Background: a sheet-steel deck divides an oven's hot upper half from its services. This rail ties the frame together under the deck's rear edge.

Requirements:
- Span the 775.4 mm between two side rails, whose inner faces are 50.8 mm high; the top must lie flush with theirs, under the deck.
- Carry about 200 N of deck and insulation, spread along its length.
- Hoses run from front to back below it. Their clips need M5 threads in the underside, on the centreline, at 48, 275.5 and 367.5 mm to the right of the middle.
- The hoses' centres lie 20 mm below the rail's underside, which may be no more than 30 mm below the deck.
- The threads must survive painting of the welded frame.
- Sixty a year.

A rectangular tube laid flat suits the low space: 50.8 mm wide for the deck to rest on, and only 25.4 mm high, so that the hoses pass beneath. With a 2.5 mm wall, 200 N spread over 775 mm stresses it to about 7 N/mm² and bends it by under 0.2 mm.

The wall is too thin for a useful M5 thread. Instead, three 7 mm holes in the underside, countersunk to 9 mm, take countersunk rivet nuts. These are set after painting, so their threads stay clean, and they sit flush under the clips.

The rail is S235 tube, sawn square to 775.4 mm and drilled in a jig. The outermost hole is 20 mm from the end, so its nut keeps clear of the corner weld.

The part in FreeCAD (millimetres):

```python
"""Deck cross rail."""

import FreeCAD as App
import Part
from FreeCAD import Vector

BOTH = (-1, 1)
T = 1.52
TUBE = 50.8
TUBE_FLAT = 25.4
POST_WALL = 2.5
RIVET_HOLE = 7
RIVET_SINK = 9
WIDTH = 880
SIDE_X = WIDTH / 2
POST_X = SIDE_X - T - TUBE / 2
INNER_X = POST_X - TUBE / 2
TAPS_X = 48
GAS_X = 296
HOSE_OFF = 20
WAY_PITCH = 11
HOLDER_L = 108
HOLDER_W = 16
HOSE_X = GAS_X + HOSE_OFF
HOLDER_X = HOSE_X + WAY_PITCH / 2
HOLDER_SCREWS = [HOLDER_X + s * (HOLDER_L - HOLDER_W) / 2 for s in BOTH] + [TAPS_X]


def rounded_bar(width, height, radius):
    """A bar along x with rounded long edges."""
    bar = Part.makeBox(2 * INNER_X, width, height, Vector(-INNER_X, -width / 2, -height / 2))
    return bar.makeFillet(radius, [e for e in bar.Edges if e.Length > INNER_X])


def box_tube(width, height, wall=POST_WALL):
    return rounded_bar(width, height, wall + 1).cut(rounded_bar(width - 2 * wall, height - 2 * wall, 1))


def rivet_holes(tube):
    """Countersunk holes through one wall, for the rivet nuts of this tube."""
    up = Vector(0, 0, 1)
    sink_depth = (RIVET_SINK - RIVET_HOLE) / 2
    for x in HOLDER_SCREWS:
        place = Vector(x, 0, -TUBE_FLAT / 2)
        tube = tube.cut(Part.makeCylinder(RIVET_HOLE / 2, POST_WALL + 1, place, up))
        tube = tube.cut(Part.makeCone(RIVET_SINK / 2, RIVET_HOLE / 2, sink_depth, place, up))
    return tube


rail = rivet_holes(box_tube(TUBE, TUBE_FLAT))

result = rail
Part.show(result)
```
